This is the middle shell of a servomotor: it holds the wound stator, takes its heat to the air and passes the motor's torque to the front. With its front face as datum, a front shield enters with a 105.94 mm spigot and a rear shell, at 49 mm, with one of 107.94 mm; each spigot is 3.5 mm long and carries an O-ring of 1.5 mm cord. The stator stack, 107.9 mm across, lies from 4 to 44 mm and must be stopped at the front and set in its angle by a 4 mm pin at 38 mm, on the -y side, which stands in a notch 1.75 mm deep along the stack and so turns the winding's leads to the connector on the rear shell. Four M5 screws run through from rear to front at (55.5, 31.5) mm from the axis and its quarter turns. Both neighbours are 126 mm across the flats, with a flute along each corner. Expect 18 Nm at peak, about 80 W of winding heat, hosing with water, and 2,000 units a year.

Outline, screw holes and walls are the same along the whole length, so an extrusion forms them all at once. The profile is 6063-T6, which extrudes well and conducts heat. It is sawn, then faced and bored on a lathe.

The bore is 106 mm over the first 4 mm and 108 mm behind. That leaves a 1 mm shoulder which stops the stack and also fits the front spigot. A recess at each end seats an O-ring. A reamed radial hole holds the pin. It runs right through the wall between the two O-rings, and the notch leads on from it to the winding. A dry press fit could let hosed water in along scores from the pressing, so the pin is pressed in with anaerobic retaining compound all round it, spread on both pin and hole. The compound is of a grade that bears 150 °C, as the stack is bonded in at that heat once the pin's compound has cured.

The stack is bonded over its full surface. At 18 Nm the bond sees 333 N over about 13,600 mm², or 0.025 MPa, so its real task is to conduct heat. Warmth strains it far more than torque: from 20 to 100 °C the aluminium outgrows the steel stack by 108 × 0.000011 × 80 = 0.095 mm across, which would stretch a film 0.05 mm thick to nearly double and tear it. The stack is therefore bonded in at 150 °C, so that the jacket shrinks onto the film as it cools and stays tight when hot. The wall is 9 mm at the flats and 4.3 mm behind the corner flutes, falling to 2.3 mm at the O-ring seat on the 108 mm end. Four 6 mm holes pass the screws, and four 9 mm voids run beside them.

CAD program (build123d, mm):

```python
"""Stator jacket."""

import math
from build123d import *

CHAMFER = 0.5
CORD_SEAT = 1.2
CORD_ROOM = 2
JACKET_X = 160
RING_X = 209
HALF, FLAT, FLUTE_R, EDGE_R = 63, 39, 7.5, 4
TIE = (55.5, 31.5)
TIE_HOLE = 6
STATOR_D = 108
SHOULDER_D = 106
SHOULDER_L = 4
JACKET_VOID = 9
LAMINATION_D = STATOR_D - 0.1
STACK_PIN, STACK_PIN_Z, STACK_PIN_FIT, NOTCH_DEEP = (4, 10), 38, 0.02, 1.75  # a pin in the jacket and a notch in each sheet turn the leads to the connector


def pinwheel(point):
    """A point and its three quarter turns."""
    x, y = point
    return [(x, y), (-y, x), (-x, -y), (y, -x)]


TIES = pinwheel(TIE)
LOW = (Align.CENTER, Align.CENTER, Align.MIN)


def half_section(points):
    """The sketch of a round piece's half section, from (radius, z) points."""
    with BuildSketch(Plane.XZ) as sketch:
        Polygon(*points, align=None)
    return sketch.sketch


def stepped(start, steps, bore=False, chamfer=CHAMFER):
    """The (radius, z) outline of diameters in a row, each given as (diameter, where it ends), with every free edge chamfered; a low step is a ramp."""
    inward = 1 if bore else -1
    points = []
    for k, (d, end) in enumerate(steps):
        r = d / 2
        shoulders = [(steps[n][0] - d) * inward / 2 if 0 <= n < len(steps) else chamfer for n in (k - 1, k + 1)]
        before, after = [high if high < chamfer + 0.2 else chamfer for high in shoulders]
        points += [(r + inward * before, start), (r, start + max(before, chamfer))] if before > 0 else [(r, start)]
        points += [(r, end - max(after, chamfer)), (r + inward * after, end)] if after > 0 else [(r, end)]
        start = end
    return [p for k, p in enumerate(points) if k == 0 or math.dist(p, points[k - 1]) > 1e-6]


def solid_section(outline):
    return half_section([(0, outline[0][1]), *outline, (0, outline[-1][1])])


def facing(origin, normal):
    return Plane(origin, z_dir=normal).location


def fluted(half=HALF, flat=FLAT, flute=FLUTE_R, edge=EDGE_R):
    """The motor's section: a square with a flute along each corner."""
    with BuildSketch() as sketch:
        Rectangle(2 * half, 2 * flat)
        Rectangle(2 * flat, 2 * half)
        inner = sketch.vertices().filter_by(lambda v: max(abs(v.X), abs(v.Y)) < flat + 1)
        outer = sketch.vertices().filter_by(lambda v: max(abs(v.X), abs(v.Y)) > flat + 1)
        fillet(inner, flute)
        fillet(sketch.vertices().filter_by(lambda v: any(v.distance_to(o) < 0.01 for o in outer)), edge)
    return sketch.sketch


JACKET_L = RING_X - JACKET_X
JACKET_BORE = [(SHOULDER_D / 2 + CORD_ROOM, 0), (SHOULDER_D / 2 + CORD_ROOM, CORD_SEAT), *stepped(CORD_SEAT, [(SHOULDER_D, SHOULDER_L), (STATOR_D, JACKET_L - CORD_SEAT)], True, 0.3),
               (STATOR_D / 2 + CORD_ROOM, JACKET_L - CORD_SEAT), (STATOR_D / 2 + CORD_ROOM, JACKET_L)]
JACKET_HOLE = SHOULDER_D - 2
STACK_PIN_PLACE = facing((0, NOTCH_DEEP - 0.2 - LAMINATION_D / 2, STACK_PIN_Z), (0, -1, 0))


def jacket_section(bore):
    with BuildSketch() as sketch:
        add(fluted())
        Circle(bore / 2, mode=Mode.SUBTRACT)
        with Locations(*TIES):
            Circle(TIE_HOLE / 2, mode=Mode.SUBTRACT)
        with Locations(*pinwheel(TIE[::-1])):
            Circle(JACKET_VOID / 2, mode=Mode.SUBTRACT)
    return sketch.sketch


with BuildPart() as jacket:
    extrude(jacket_section(JACKET_HOLE), JACKET_L)
    revolve(solid_section(JACKET_BORE), Axis.Z, mode=Mode.SUBTRACT)
    with Locations(STACK_PIN_PLACE):  # open to the outside, so the pin is pressed in with retaining compound, which seals it
        Cylinder((STACK_PIN[0] - STACK_PIN_FIT) / 2, HALF, align=LOW, mode=Mode.SUBTRACT)

result = jacket.part
```
